This is the moving surface that rolls a 6.5 kg survey drone, swinging 20° each way in an opening 354 mm long in the right wing's trailing edge. From the opening's inner end, two nylon hinges with leaves 10 mm wide and 13 mm long stand at 106 and 246 mm, their axis 1.5 mm under the upper skin; the wing is 21 mm thick at the axis and ends 79 mm behind it at the inner end, falling to 14 and 47 mm at the outer. A control horn at 132 mm has a 22 × 17 mm foot below, centred 22.5 mm behind the axis, and two 5 mm posts, 16 mm behind the axis, 10 mm apart along the span and 13 mm long, that meet a 9 × 17 mm plate on top; its rod works 29 mm below the axis with about 5 N in flight and 16 N if the servo stalls. Yearly need: 1,500.

Five newtons on the rod is little, and mass behind a hinge invites flutter, so I mould the aileron in solid bead foam. It continues the wing's section and is 348 mm long, which leaves 3 mm at each end.

The hinges lie at the upper skin, so the upper gap stays under 2 mm wide at any angle. The lower front edge would hit the wing on the way down. I bevel it at 23°, 3° more than the throw.

The leaves sit in shallow recesses in the upper skin. At the horn the foam is nearly 15 mm thick. Flat spots on both skins bring it down to 13 mm, the length of the posts, so the screws clamp plate against posts and don't crush the foam. Two 5.1 mm holes take the posts. The trailing edge stays 3.2 mm thick, because beads don't fill a sharp one.

CAD program (FreeCAD, mm):

```python
"""Right aileron, in the wing's frame: X runs outboard from the aircraft's centre plane, Y forward from the wing's leading edge, Z up from the chord plane.
The opening's inner end is at X = 553, the hinges' axis at Y = -187."""

import math
import FreeCAD as App
import Part
from FreeCAD import Vector

FOAM_DRAFT = 2
SEAM = 0.3
EDGE_T = 3.2  # trailing edges are as thick as the foam needs to fill
ROOT = (0, -291, 34, 8, 0)
PANEL = [(110, *ROOT), (272, 0, -287, 34, 8, 0), (434, 0, -277, 32, 8, 0), (596, 0, -262, 30, 8, 0), (758, 0, -246, 28, 7.5, 0), (920, 0, -233, 26, 7, 0)]


def foil_z(row, y, side):
    """Height of a section's upper (1) or lower (-1) skin at y: a NACA four-digit section with a blunt trailing edge."""
    lead, trail, thick, camber, lift = row
    u = max((lead - y) / (lead - trail), 0)
    half = 5 * thick * (0.2969 * math.sqrt(u) - 0.126 * u - 0.3516 * u ** 2 + 0.2843 * u ** 3 - 0.1036 * u ** 4) + u * EDGE_T / 2
    return lift + camber * (1 - ((u - 0.4) / (0.4 if u < 0.4 else 0.6)) ** 2) + side * half


def row_at(rows, x):
    a, b = next((a, b) for a, b in zip(rows, rows[1:]) if min(a[0], b[0]) <= x <= max(a[0], b[0]))
    return [u + (v - u) * (x - a[0]) / (b[0] - a[0]) for u, v in zip(a[1:], b[1:])]


def skin_z(rows, x, y, side):
    return foil_z(row_at(rows, x), y, side)


def foil(x, *row):
    """An aerofoil across X."""
    lead, end = row[0], row[1]
    points = []
    for k in range(-12, 13):
        y, side = lead + (end - lead) * (k / 12) ** 2, math.copysign(1, k)
        points.append(Vector(x, y, foil_z(row, y, side)))
    curve = Part.BSplineCurve()
    curve.interpolate(Points=points, Parameters=[float(k) for k in range(25)])
    return Part.Wire([curve.toShape(), Part.makeLine(points[-1], points[0])])


def aerofoil_body(rows):
    """A lifting surface along X."""
    return Part.makeLoft([foil(*row) for row in rows], True, False, False, 8)


def block(x, y, z):
    """A box between two values on each axis."""
    return Part.makeBox(*(abs(b - a) for a, b in (x, y, z)), Vector(min(x), min(y), min(z)))


def outline(at, size, z, r):
    dx, dy = size[0] / 2 - r, size[1] / 2 - r
    corners = [(dx, dy), (-dx, dy), (-dx, -dy), (dx, -dy)]
    arcs = [Part.makeCircle(r, Vector(at[0] + x, at[1] + y, z), Vector(0, 0, 1), 90 * i, 90 * i + 90) for i, (x, y) in enumerate(corners)]
    edges = []
    for a, b in zip(arcs, arcs[1:] + arcs[:1]):
        edges += [a, Part.makeLine(a.valueAt(a.LastParameter), b.valueAt(b.FirstParameter))]
    return Part.Wire(edges)


def drafted(at, size, z0, z1, r, draft):
    """A pad or pocket along Z that has its size at z0 and narrows toward z1, or widens if the draft is negative."""
    lean = abs(z1 - z0) * math.tan(math.radians(draft))
    return Part.makeLoft([outline(at, size, z0, r), outline(at, [v - 2 * lean for v in size], z1, max(r - lean, 0.3))], True, True)


def place(origin, x=(1, 0, 0), z=(0, 0, 1)):
    x, z = Vector(*x), Vector(*z)
    return App.Placement(Vector(*origin), App.Rotation(x, z.cross(x), z, "ZXY"))


def placed(at, shape):
    return shape.transformed(at.toMatrix())


def middle(ends):
    return sum(ends) / 2


def extent(ends):
    return abs(ends[1] - ends[0])


HORN_Y = -16
HORN_SCREWS = 10
HORN_T = 3
BACKING_T = 1.2
HORN_FOOT, HORN_HEEL, BACKING, POST_D = (22, 17), -6.5, (9, 17), 5  # the long foot spreads the rod's moment on the foam
HINGE_W, LEAF_L, KNUCKLE_D, HINGE_GAP = 10, 13, 3, 1


class Control:
    """A hinged surface, in the frame of its wing, tailplane or fin. Servo and horn lie on the -Z side."""

    def __init__(self, rows, span, line, side, hinges, horn_x, throw, grip):
        self.rows = rows
        self.span = span
        self.line = line  # y of the hinge at both ends
        self.side = side  # the skin that the hinges are let into
        self.hinges = hinges
        self.horn_x = horn_x
        self.throw = throw
        self.grip = grip  # foam that is left if both skins are spot-faced for the horn

    def at(self, x):
        """A frame on the hinge's axis, X along it."""
        a, b = (Vector(u, y, skin_z(self.rows, u, y, self.side) - self.side * KNUCKLE_D / 2) for u, y in zip(self.span, self.line))
        along = b - a
        return place(a + along * ((x - a.x) / (b.x - a.x)), along, along.cross(Vector(0, 1, 0)))

    def skin(self, x, y, side):
        """Height of a skin over the hinge's axis, y ahead of it."""
        origin = self.at(x).Base
        return skin_z(self.rows, x, origin.y + y, side) - origin.z

    def leaf(self, x, way):
        """A hinge's leaf, forward (1) or aft (-1), lying along the skin."""
        rise = self.skin(x, way * LEAF_L, self.side) - self.side * KNUCKLE_D / 2
        return self.at(x) * place((0, 0, 0), (0, way * LEAF_L, rise), (0, -way * rise * self.side, LEAF_L * self.side))

    def links(self):
        """The places of the linkage's pieces."""
        seat = middle([self.skin(self.horn_x, HORN_Y, side) for side in (1, -1)]) - self.grip / 2
        backing = place((0, HORN_Y, seat + self.grip), (0, 1, 0))
        places = {"horn": place((0, HORN_Y, seat), (0, 1, 0), (0, 0, -1)), "backing": backing,
                  "screw a": backing * place((0, HORN_SCREWS / 2, BACKING_T)), "screw b": backing * place((0, -HORN_SCREWS / 2, BACKING_T))}
        return {name: self.at(self.horn_x) * at for name, at in places.items()}

    def hinge_seats(self, way):
        notches = [placed(self.at(x), block((-HINGE_W / 2 - 0.5, HINGE_W / 2 + 0.5), (-2, 2), (-2 * self.side, 9 * self.side))) for x in self.hinges]
        return notches + [placed(self.leaf(x, way), block((0, LEAF_L + SEAM), (-HINGE_W / 2 - SEAM, HINGE_W / 2 + SEAM), (-0.5, 6))) for x in self.hinges]

    def surface(self, body):
        """The moving surface, bevelled for its throw."""
        bevel = 30 * math.tan(math.radians(self.throw + 3))
        section = [(-HINGE_GAP / 2, 30 * self.side), (-HINGE_GAP / 2, 0), (-HINGE_GAP / 2 - bevel, -30 * self.side), (-150, -30 * self.side), (-150, 30 * self.side)]
        profile = Part.Face(Part.makePolygon([Vector(0, y, z) for y, z in section + section[:1]]))
        part = body.common(placed(self.at(self.span[0]), profile.extrude(Vector(extent(self.span), 0, 0))))

        links = self.links()
        seat, spot = (drafted((x, 0), [v + 2 * SEAM for v in size], 0, 8, 3, -FOAM_DRAFT) for x, size in ((HORN_HEEL, HORN_FOOT), (0, BACKING)))
        post = Part.makeCylinder((POST_D + 0.1) / 2, 20, Vector(0, 0, 0), Vector(0, 0, -1))
        cuts = self.hinge_seats(-1)
        cuts.append(placed(links["horn"], seat))
        cuts.append(placed(links["horn"], block((0, 12), (-HORN_T / 2 - 0.1, HORN_T / 2 + 0.1), (0.5, 8))))
        cuts.append(placed(links["backing"], spot))
        cuts += [placed(links[name], post) for name in ("screw a", "screw b")]
        for tool in cuts:
            part = part.cut(tool)
        return part.removeSplitter()


AILERON = Control(PANEL, (556, 904), (-187, -187), 1, (659, 799), 685, 20, 13)

result = AILERON.surface(aerofoil_body(PANEL))
Part.show(result)
```
